- Holds the gun barrel of a toy tank that children build and handle.
- It sits on a flat plastic foot above the deck. Datum: the foot's face, midway between two M2 screws that stand 45 apart across the tank.
- Barrel: 2 mm steel rod, which may be knurled where it is held. Its axis passes 11.8 above the datum and 3.5 to one side, and rises 13.5 degrees toward the front, to clear the motor.
- The muzzle is 111 from the datum along the rod.
- Load: a knock of about 4 N at the muzzle, in any direction; beyond that the rod bends.
- The rod is pushed in last, from the front, and must stay put without tools.
- 20,000 a year, lowest cost.

A 4 N knock acts on a long lever, so the rod needs two supports. Two lugs 8 mm apart on a flat bar take it as a couple: 4 × 115 / 8.2 = 56 N on the front one. Each lug is about 2.4 mm thick at the bore, which makes 56 / (2 × 2.4) = 12 MPa, well inside what polypropylene bears. PP also gives a little when the knurled rod is forced through the 1.95 mm bores.

The lugs widen from 5.5 mm at the tip to 12 mm at the root against sideways knocks, and a 1.6 mm web ties them together below the rod. The bar is 12 x 2.5 mm, with its screw holes in the rounded ends.

A bore at 13.5 degrees can't be drawn in the mould's direction. A slanted core would complicate a simple two-plate mould, so the blank is moulded solid and both lugs are drilled in one pass in a jig, which also lines them up.

The part in CadQuery (millimetres):

```python
"""Gun mount. The gun rod is pressed through both lugs."""

from math import radians, tan
import cadquery as cq

GRID = 5
DRAFT = 0.5
PRESS_D = 1.95
BOLT_D = 2.2  # clearance for M2
GUN_X = 3.5
GUN_ANGLE = 13.5
GUN_DROP = 11.8
GUN_BOLT_X = 4.5 * GRID
BAR_W, BAR_T = 12, 2.5
LUG_PITCH, LUG_T, LUG_ROOT_W, LUG_TIP_W, LUG_EYE = 8, 2.8, 12, 5.5, 3.2
LUG_WEB_T, LUG_WEB_H = 1.6, 8.3


def gun_mount_blank():
    """A bar with two lugs, drawn upside down: the foot's face is z = 0, up on the tank is -Z, and the front is -Y."""
    mount = (
        cq.Workplane("XY")
        .slot2D(2 * GUN_BOLT_X + BAR_W, BAR_W)
        .pushPoints([(-GUN_BOLT_X, 0), (GUN_BOLT_X, 0)])
        .circle(BOLT_D / 2)
        .extrude(-BAR_T)
    )
    for y in (-LUG_PITCH / 2, LUG_PITCH / 2):
        height = GUN_DROP - y * tan(radians(GUN_ANGLE)) + LUG_EYE
        lug = (
            cq.Workplane(cq.Plane((GUN_X, y, -BAR_T), (1, 0, 0), (0, 0, -1)))
            .rect(LUG_ROOT_W, LUG_T)
            .workplane(offset=height - BAR_T)
            .rect(LUG_TIP_W, LUG_T - 2 * (height - BAR_T) * tan(radians(2 * DRAFT)))
            .loft()
        )
        mount = mount.union(lug)
    web = (
        cq.Workplane(cq.Plane((GUN_X, 0, -BAR_T), (1, 0, 0), (0, 0, -1)))
        .rect(LUG_WEB_T, LUG_PITCH)
        .extrude(LUG_WEB_H - BAR_T, taper=2 * DRAFT)
    )
    return mount.union(web)


rod = (
    cq.Workplane("XY", origin=(GUN_X, 0, -GUN_DROP))
    .transformed(rotate=(90 + GUN_ANGLE, 0, 0))
    .circle(PRESS_D / 2)
    .extrude(BAR_W, both=True)
)

result = gun_mount_blank().cut(rod)
```
